- Makes a prosthetic thumb's tip bend along with its base. It runs from the base bracket to a lever on the tip.
- Datum: the thumb's long axis, with x = 0 under the base pivot at height 7.
- Bracket stud at (1, 12) and tip stud at (73.3, -0.5), thumb open. The tip's own joint is at (73, 7.5).
- Each stud has a 2.5 mm neck, 1.1 mm long, under a 3.4 mm head.
- The link lies flat against one side of the thumb's frame, under a plastic cover.
- The cover begins at x = 22.8, where its round inside leaves the link room up to height 8.5. Its locating peg, 2.3 mm across, crosses the link's plane at (47, 5.8).
- Tension: 142 N, when 40 N presses on the thumb's end.
- Base travel 35°.
- 1,000 a year.

Between the studs are 73.4 mm, and the necks allow a thickness of 1 mm. The link is a strip 3 mm wide that widens to 4.2 mm round each eye.

It is not straight: 23 mm from the bracket it dips 2.3 mm below the line between the studs, and so passes the cover's peg by 0.3 mm while nothing pulls on it. A straight link would run 0.9 mm into the peg and 1.2 mm into the cover's mouth. But with the dip, the pull also bends the link. 142 N x 2.3 mm on a section of 1 x 3 mm gives 218 MPa, and the direct pull adds 47, about 265 MPa in all. Soft stainless sheet would yield at that, so the link is cut from hard-rolled 301 spring steel.

The full pull also straightens the dip, by about 0.24 mm at the peg. The 0.05 mm left there is less than the tolerances of cutting and moulding, so the link as drawn may rub on the peg. The dip must grow to 2.8 mm: about 0.25 mm then stays free under the full pull, and the stress rises to 312 MPa, which the spring steel bears.

Laser cutting makes the cranked outline as easily as a straight one, and leaves the sheet's hardness alone except at the edge. The eyes are reamed to 2.58 mm afterwards, since they turn on the studs.

CAD program (CadQuery, mm):

```python
"""Tip link. Origin at the bracket's eye, X toward the tip's eye, Y up in the thumb, Z through the thickness."""

import math
import cadquery as cq

LINK_W = 3
THUMB_JOINT = (73, 7.5)
THUMB_TIP_BEND = 20
THUMB_LINK_T = 1
TIP_ANCHOR = (1, 12)
TIP_LEVER = (3, -7.4)
STUD_NECK = (2.5, THUMB_LINK_T + 0.1)


def turned(point, angle, about=(0, 0)):
    c, s = math.cos(math.radians(angle)), math.sin(math.radians(angle))
    return about[0] + c * point[0] - s * point[1], about[1] + s * point[0] + c * point[1]


def strap(points, width, eye, thickness):
    """A flat link along points, with a round eye at each end."""
    link = cq.Workplane("XY").pushPoints([points[0], points[-1]]).circle(eye / 2).extrude(thickness)
    for a, b in zip(points, points[1:]):
        middle = ((a[0] + b[0]) / 2, (a[1] + b[1]) / 2)
        angle = math.degrees(math.atan2(b[1] - a[1], b[0] - a[0]))
        link = link.union(
            cq.Workplane("XY")
            .pushPoints([middle])
            .slot2D(math.dist(a, b) + width, width, angle)
            .extrude(thickness)
        )
    return link


TIP_PIN = turned(TIP_LEVER, -THUMB_TIP_BEND, THUMB_JOINT)


def tip_link():
    length = math.dist(TIP_ANCHOR, TIP_PIN)
    eye_holes = (
        cq.Workplane("XY")
        .pushPoints([(0, 0), (length, 0)])
        .circle((STUD_NECK[0] + 0.08) / 2)
        .extrude(THUMB_LINK_T)
    )
    return strap([(0, 0), (23, -2.3), (length, 0)], LINK_W, 4.2, THUMB_LINK_T).cut(eye_holes)


result = tip_link()
```
